- Carries a robot's drive battery under the chassis. A technician lowers it and draws it out rearward while the robot stands on its wheels.
- Datum: the chassis plate's underside, at the battery's centre; y points forward.
- Battery: 279 wide, 136 long, 140 mm high, 8 kg, with its edges rounded to 5 mm. Its base hangs 100 mm below the datum, and its top passes up through an opening in the plate. It needs some cooling air.
- M5 threads in the plate: (±157, 57) and (±124, -90) mm. Gearmotors block a screwdriver further forward.
- Load: three times the battery's weight over door sills.
- Lowest point: 110 mm below the datum.
- Water from floor cleaning must not collect.
- 400 a year.

A folded pan in 3 mm steel does this without welding. Floor and four walls come from one laser-cut blank. The corners stay open, so each wall folds freely.

Outside it measures 286 x 152 mm. The battery has 0.5 mm of play on either side and 5 mm at front and rear. The floor's underside lies 103 mm below the chassis.

Four tabs, 26 mm wide, rise from the walls and turn outward against the plate: one on each side wall and two on the rear wall, where a screwdriver reaches them from below. The two at the sides are nearer the battery's centre and carry most: with the tray's own 2.8 kg, about 98 N each over a sill, which bends them by 98 x 15.5 / 39 = 39 MPa. All four 6.5 mm holes are wide for an M5, to take up the error of two folds.

The walls stop 6 mm below the plate, so air enters over the rim. Three slots of 70 x 8 mm drain the floor. The tabs are folded first, then the walls, and the tray is powder coated.

The model, in OpenSCAD:

```openscad
// Battery tray, turned half round from the brief's datum: y points rearward.
//
// The origin lies under the middle of the floor, 103 below the chassis plate.

$fn = 96;
eps = 0.01;

SIDES = [1, -1];  // left, right; or rear, front
WIDE = 6.5;  // M5 clearance across bends and welds
SHEET = 3;  // folded chassis and frame pieces; the inside radius equals the thickness
CASTOR_H = 155;
TRAY_W = 286;
TRAY_Z = 52;
BATTERY_TRAY_L = 152;
TAB_W = 26;
TAB_L = 22;
TAB_HOLE = 14;

TAB_X = (TRAY_W - TAB_W) / 2 - 2 * SHEET;
// [x, y, angle] on the walls' outer faces, with x outward
BATTERY_TABS = [for (side = SIDES) each [
    [side * TRAY_W / 2, (TAB_W - BATTERY_TRAY_L) / 2 + 2 * SHEET, 90 - 90 * side],
    [side * TAB_X, BATTERY_TRAY_L / 2, 90]
]];

flat_w = TRAY_W - 4 * SHEET;
flat_l = BATTERY_TRAY_L - 4 * SHEET;
rim = CASTOR_H - TRAY_Z - 2 * SHEET;

function arc(r, y, from, to, n = $fn / 4) =
    [for (i = [0 : n]) let (a = from + (to - from) * i / n) [r * cos(a), y + r * sin(a)]];

// A bend and its straight leg. It leaves the flat at the origin, on the face
// inside the bend, runs out along x and turns toward z.
module flange(width, leg, t = SHEET) {
    rotate([90, 0, 0])
        linear_extrude(width, center = true)
            polygon(concat(
                [[-eps, -t]],
                arc(2 * t, t, -90, 0),
                [[2 * t, t + leg], [t, t + leg]],
                arc(t, t, 0, -90),
                [[-eps, 0]]
            ));
}

module slot(l, d) {
    hull()
        for (side = SIDES)
            translate([0, side * (l - d) / 2])
                circle(d = d);
}

module at_tabs() {
    for (tab = BATTERY_TABS)
        translate([tab[0], tab[1], 0])
            rotate(tab[2])
                children();
}

module pan() {
    difference() {
        union() {
            linear_extrude(SHEET)
                difference() {
                    square([flat_w, flat_l], center = true);
                    for (x = [-70, 0, 70])  // drain slots
                        translate([x, 0])
                            slot(70, 8);
                }
            for (side = SIDES) {
                translate([0, side * flat_l / 2, SHEET])
                    rotate(90 * side)
                        flange(flat_w, rim - 2 * SHEET);
                translate([side * flat_w / 2, 0, SHEET])
                    rotate(90 - 90 * side)
                        flange(flat_l, rim - 2 * SHEET);
            }
            at_tabs()
                translate([0, 0, rim])
                    rotate([0, -90, 180])
                        flange(TAB_W, TAB_L - SHEET);
        }
        at_tabs()
            translate([TAB_HOLE, 0, CASTOR_H - TRAY_Z - SHEET - eps])
                cylinder(h = SHEET + 2 * eps, d = WIDE);
    }
}

pan();
```
